Design the top of a lift-out debris basket for a pool robot, through which the owner can see how full it is. With the origin on the floor under the robot's middle (x across, y along travel, z up), the opening is 354 mm wide, starts at y -52 and falls to z 145 at the front; an ABS basket flange 13 mm wide, set 6.2 mm inside the opening, supports the edge. The lid carries on the robot's domed top, which at y -52 lies at about z 261 in the middle and z 216 at the sides. A latch turns on two 6 mm stubs at y -82, z 232, ending at x ±63. Its two hooks, about 2.7 mm thick, pass toward the pump at x ±9.5, z 194 to 212, and a 7 mm spring stands under it at y -67.5, z 208. A filter felt on the basket has its face at y -59.7 and must seal here. The latch passes on 36 N from a full basket. Sun, chlorine; 40,000 a year.

Seeing the filling calls for a clear material, and carrying a basket calls for a tough one: injection-moulded PC, 3 mm thick, in a UV-stabilised grade, as plain PC yellows and turns brittle in the sun. It can be welded ultrasonically to the ABS flange. A plain face 13 mm wide would melt unevenly, so pointed ridges 0.5 mm high run along the flange's sides and front, and melt first. On the steep front the ridge's upper side stays upright, so that the core still draws. The ridges leave about 20 mm free at each lower corner; some 450 mm of weld remain to carry the 36 N. For welding, the basket lies tipped back by 45°, so that the horn presses on top and front alike.

The latch lies in a pocket with its floor at z 192. Its stubs drop down two wells and slide back under short roofs, which carry the lift. A screw head then blocks each way out, so the latch needs no separate axle.

The hooks leave through slots only 3.4 mm wide and 18.8 mm high. Together they open about 128 mm² to the suction side, so little water bypasses the floor intake. A rib at y -59.3 presses 0.4 mm into the felt and seals the top of the filter. A raised seat with a small pin centres the spring, and two ribs on the pocket floor stop the closed latch.

The model, in CadQuery:

```python
"""Lid."""

import math
import cadquery as cq

WALL = 3
DRAFT, LEAST_DRAFT = 1.0, 0.6
SEAM = 0.3
PILOT = 2.9
BOSS = 7.6
SCREW_HEAD = 6.6
HOOD_SIDE = 212
HOOD = [(0, 281, 0, 269), (33, 276, 27, 265), (58, 264, 46, 256.5), (89, 243, 72, 237), (132, 202, 106.5, 202),
        (147, 181, 119.5, 181), (164, 146, 133, 146), (178, 101, 144.5, 101), (187, 63, 151, 63)]
CREASE_Z = 202
CREASE_STEP = 1.2
DOME_RISE, DOME_FALL = 66, 49  # rise over the crease in the middle, and its loss at the lid's side
DOME_SHAPE = [1, 0.98, 0.895, 0.69, 0.36, 0]  # share of the rise, from the ridge to the crease
RIM_X = 177
LID_LOW, LID_CORNER, LID_CORNER_Z = 145, 34, 149
BRIDGE_Y = 52
BASKET_WALL = 2.2
BASKET_INSET = 6.2
BASKET_FLANGE = 13
WELD_RIDGE = 0.5  # height of the ridges that the ultrasonic weld melts
WELD_X, WELD_Z = RIM_X - BASKET_INSET - BASKET_FLANGE / 2, 160  # of the side ridges, and of the front one
WELD_ENDS = (-73, 170, 150)  # y and z where the side ridges end, and x where the front one does
FELT_SEAL_Y = -59.3  # a wall under the lid presses 0.4 into the filter's felt
POCKET = [(-60, -71, 5), (-44, -129, 11), (44, -129, 11), (60, -71, 5)]
POCKET_Z, BAY, HOOK_WINDOW = 192, (16, -61), (1.7, 193.5, 212.3)  # floor; half width and y of the bay; half width and heights of a hook's slot
LATCH_Y, LATCH_Z, LATCH_WEB_X, LATCH_REST = -82, 232, 9.5, 204.5
LATCH_STUB = 63
LATCH_STUB_D = 6
KEEPER_AT, STUB_ROOF_X = (60.6, -88.1), 60.5  # a screw's head shuts the way by which a stub came in
KEEPER_Z = LATCH_Z - LATCH_STUB_D / 2 - 0.15
SPRING_Y = -67.5
SPRING_Z = (208, 231)
SPRING_D = 7
LID_TAB = (55, 10, 5)  # x, width and length of the two marks at the lid's back edge


def tan(degrees):
    return math.tan(math.radians(degrees))


def polar(r, degrees, centre=(0, 0)):
    return centre[0] + r * math.cos(math.radians(degrees)), centre[1] + r * math.sin(math.radians(degrees))


def shifted(points, by, closed=False):
    """The points moved to the left of their run by a distance."""
    out, last = [], len(points) - 1
    for k, p in enumerate(points):
        before = points[k - 1] if closed or k else None
        after = points[(k + 1) % len(points)] if closed or k < last else None
        ways = [cq.Vector(b[0] - a[0], b[1] - a[1]).normalized() for a, b in ((before, p), (p, after)) if a and b]
        way = (ways[0] + ways[-1]).normalized()
        reach = by / way.dot(ways[0])
        out.append((p[0] - way.y * reach, p[1] + way.x * reach))
    return out


def both_sides(half):
    """A curve that starts on the axis, with its mirror image before it."""
    return [(-u, v) for u, v in half[:0:-1]] + list(half)


def pad(x0, x1, y0, y1, z, height, draft, r=0, grow=0):
    """A block on a rectangle at z, grown all round; a negative height goes down, and the draft narrows it on its way."""
    outline = cq.Sketch().rect(abs(x1 - x0) + 2 * grow, abs(y1 - y0) + 2 * grow)
    if r:
        outline = outline.vertices().fillet(r + grow)
    return (cq.Workplane("XY", origin=((x0 + x1) / 2, (y0 + y1) / 2, z))
            .placeSketch(outline).extrude(height, taper=draft))


def peg(start, length, d, draft):
    """A pin, boss or hole of diameter d at its start, narrowing by the draft; a negative length goes down."""
    tip = d / 2 - abs(length) * tan(draft)
    way = cq.Vector(0, 0, 1 if length > 0 else -1)
    return cq.Workplane(obj=cq.Solid.makeCone(d / 2, tip, abs(length), cq.Vector(*start), way))


def pilot(start, depth):
    """The cored hole in which a 3.5 screw forms its thread."""
    return peg(start, -depth, PILOT, LEAST_DRAFT)


def brick(x0, x1, y0, y1, z0, z1):
    return (cq.Workplane("XY", origin=(min(x0, x1), min(y0, y1), min(z0, z1)))
            .box(abs(x1 - x0), abs(y1 - y0), abs(z1 - z0), centered=False))


def arch(x):
    """Half of the robot's outer arch at x, from the ridge down."""
    share = (x / HOOD_SIDE) ** 2
    return [(y0 + (y1 - y0) * share, z0 + (z1 - z0) * share) for y0, z0, y1, z1 in HOOD]


def dome_z(x, y):
    """Height of the robot's domed top, which the lid continues."""
    place = min(abs(y) / arch(x)[4][0] * 5, 4.999)
    k, t = int(place), place % 1
    share = DOME_SHAPE[k] * (1 - t) + DOME_SHAPE[k + 1] * t
    return CREASE_Z + (DOME_RISE - DOME_FALL * (x / RIM_X) ** 2) * share


def dome_section(x, depth=0):
    band = arch(x)[4:8]
    top = [(y, dome_z(x, y)) for y in (band[0][0] * k / 5 for k in range(5))]
    run = shifted(both_sides(top + band), -depth)
    steps = [CREASE_STEP if depth == 0 or k < 3 else 0 for k in range(4)]
    front = [(y - step, z) for (y, z), step in zip(run[:4], steps)]
    rear = [(y + step, z) for (y, z), step in zip(run[-4:], steps[::-1])]
    section = cq.Workplane("YZ", origin=(x, 0, 0)).spline(front)
    if depth == 0:
        section = section.lineTo(*run[3])
    section = section.spline(run[3:-3], parameters=[float(k) for k in range(11)])
    if depth == 0:
        section = section.lineTo(*rear[0])
    return section.spline(rear).close().val()


def dome(depth=0):
    """All that lies more than depth under the dome and, below the crease, under the lids' fronts, which stand a step proud."""
    return cq.Workplane(obj=cq.Solid.makeLoft([dome_section(x, depth) for x in (-190, -95, 0, 95, 190)]))


def lid_trim(depth=0.8, top=290):
    """The lid's outline, a U seen from the front: 0.8 from the opening's sides, 0.4 from its lower edge."""
    r, corner = LID_CORNER - depth, (RIM_X - LID_CORNER, LID_CORNER_Z + LID_CORNER)
    slope = math.degrees(math.atan(2 * (LID_CORNER_Z - LID_LOW) / corner[0]))
    foot, middle, rise = (polar(r, a, corner) for a in (slope - 90, -45, -DRAFT))
    head = (rise[0] + (top - corner[1]) * tan(0.6), top)

    def flip(p):
        return -p[0], p[1]

    return (cq.Workplane("XZ", origin=(0, -BRIDGE_Y - SEAM, -0.4))
            .moveTo(*flip(foot))
            .threePointArc((0, LID_LOW + depth), foot)
            .threePointArc(middle, rise)
            .lineTo(*head)
            .lineTo(*flip(head))
            .lineTo(*flip(rise))
            .threePointArc(flip(middle), flip(foot))
            .close()
            .extrude(150))


def lid_pocket(grow=0):
    """The latch's pocket, with a bay for its hook and spring."""
    corners = shifted(POCKET, -grow - 0.5, closed=True)
    plan = (cq.Sketch().polygon([*corners, corners[0]])
            .vertices(">Y").fillet(POCKET[0][2] + grow + 0.5)
            .reset()
            .vertices("<Y").fillet(POCKET[1][2] + grow + 0.5))
    height = POCKET_Z - grow - 265
    bay = pad(-BAY[0] - grow, BAY[0] + grow, BAY[1] + min(grow, 1.8), -80, 265, height, 0.6, r=2)
    return cq.Workplane("XY", origin=(0, 0, 265)).placeSketch(plan).extrude(height, taper=0.6).union(bay)


def hook_slots():
    """Narrow, so that little water passes the intakes by."""
    half, low, high = HOOK_WINDOW
    return [brick(x - half, x + half, -50, -64, low, high) for x in (LATCH_WEB_X, -LATCH_WEB_X)]


def stub_slots(side):
    """A stub of the latch drops down a well and slides back under a roof, which the mould forms from below."""
    r, y = LATCH_STUB_D / 2 + 0.15, KEEPER_AT[1]
    floor, end, half = LATCH_Z - r, LATCH_STUB + 1.2, SCREW_HEAD / 2 + 0.2
    flare = 20 * tan(LEAST_DRAFT)
    return [pad(side * 52, side * STUB_ROOF_X, y, LATCH_Y + r, floor + 20, -20, LEAST_DRAFT, grow=flare),
            pad(side * 52, side * end, y - half, y + half, floor + 20, -20, LEAST_DRAFT, r=1.6, grow=flare),
            pad(side * STUB_ROOF_X, side * end, y + half, LATCH_Y + r, LATCH_Z + r - 19, 19, LEAST_DRAFT,
                grow=19 * tan(LEAST_DRAFT))]


def weld_ridges():
    """Pointed ridges over the basket's flange. The front one is upright above its tip, so that the core draws downward."""
    (back, foot, end), tip, ridges = WELD_ENDS, dome(WALL + WELD_RIDGE), []
    for x in (WELD_X, -WELD_X):
        profile = tip.intersect(brick(x, 200, -200, 200, 0, 300)).faces("<X").val()
        right, left = (cq.Workplane(obj=cq.Solid.extrudeLinear(profile, cq.Vector(dx, -0.8, 0.8))) for dx in (0.7, -0.7))
        ridges.append(under_skin.intersect(brick(x - 0.6, x + 0.6, -200, back, foot, 300)).cut(right.union(left)))
    plan = tip.intersect(brick(-200, 200, -200, 200, WELD_Z, 300)).faces("<Z").val()
    core = cq.Workplane(obj=cq.Solid.extrudeLinear(plan, cq.Vector(0, 0, 5))).translate((0, 0, -1))
    front = under_skin.intersect(brick(-end, end, -200, -100, WELD_Z, WELD_Z + 3))
    return ridges + [front.cut(core)]


under_skin = dome(1.2)  # bounds all that stands on the lid's inner face

lid = dome().intersect(lid_trim()).cut(dome(WALL))
lid = lid.union(lid_pocket(WALL).intersect(under_skin))
for ridge in weld_ridges():
    lid = lid.union(ridge)

half = RIM_X - BASKET_INSET - BASKET_WALL - 0.6  # the filter's felt seals on this rib, and on the back of the hook's bay
rib = (cq.Workplane("YZ", origin=(-half, 0, 0))
       .polyline([(FELT_SEAL_Y, 195), (FELT_SEAL_Y, 265), (FELT_SEAL_Y - 2.4, 265), (FELT_SEAL_Y - 1.7, 195)])
       .close()
       .extrude(2 * half)
       .intersect(pad(-half, half, -50, -70, 265, -70, 0.55))
       .intersect(under_skin.cut(dome(WALL + 7))))
lid = lid.union(rib)
bay_back = brick(-BAY[0] - 2, BAY[0] + 2, BAY[1] - 0.3, FELT_SEAL_Y, POCKET_Z - WALL + 0.2, 265)
lid = lid.union(bay_back.intersect(under_skin))

for side in (1, -1):  # seats of the latch's stubs
    x, y = side * KEEPER_AT[0], KEEPER_AT[1]
    block = pad(side * 55, side * (LATCH_STUB + 3.8), y - 6.2, LATCH_Y + 5.8, 245, LATCH_Z - 251, 0.6, r=2.5)
    lid = lid.union(block.intersect(under_skin)).union(peg((x, y, LATCH_Z - 5), -10.5, BOSS, DRAFT))

for hollow in [lid_pocket(), *hook_slots()]:
    lid = lid.cut(hollow)

for side in (1, -1):
    for slot in stub_slots(side):
        lid = lid.cut(slot)
    lid = lid.cut(pilot((side * KEEPER_AT[0], KEEPER_AT[1], KEEPER_Z), 10.3))
    rest = (cq.Workplane("XY", origin=(side * 28, -126, POCKET_Z - 1))
            .rect(2.4, 8.4).extrude(LATCH_REST - POCKET_Z + 1, taper=DRAFT))  # latch's rest
    lid = lid.union(rest)
    x, wide, long = LID_TAB
    mark = brick(side * x - wide / 2, side * x + wide / 2, -BRIDGE_Y, -BRIDGE_Y - long, 240, 270)
    lid = lid.cut(mark.cut(dome(0.4)))

lid = (lid
       .union(peg((0, SPRING_Y, POCKET_Z - 1), SPRING_Z[0] - POCKET_Z + 1, SPRING_D + 1.4, DRAFT))  # seat of the spring
       .union(peg((0, SPRING_Y, SPRING_Z[0]), 3, 4.6, 5))
       .cut(peg((0, SPRING_Y, POCKET_Z - 4), SPRING_Z[0] - POCKET_Z + 2, 4.4, DRAFT)))

result = lid
```
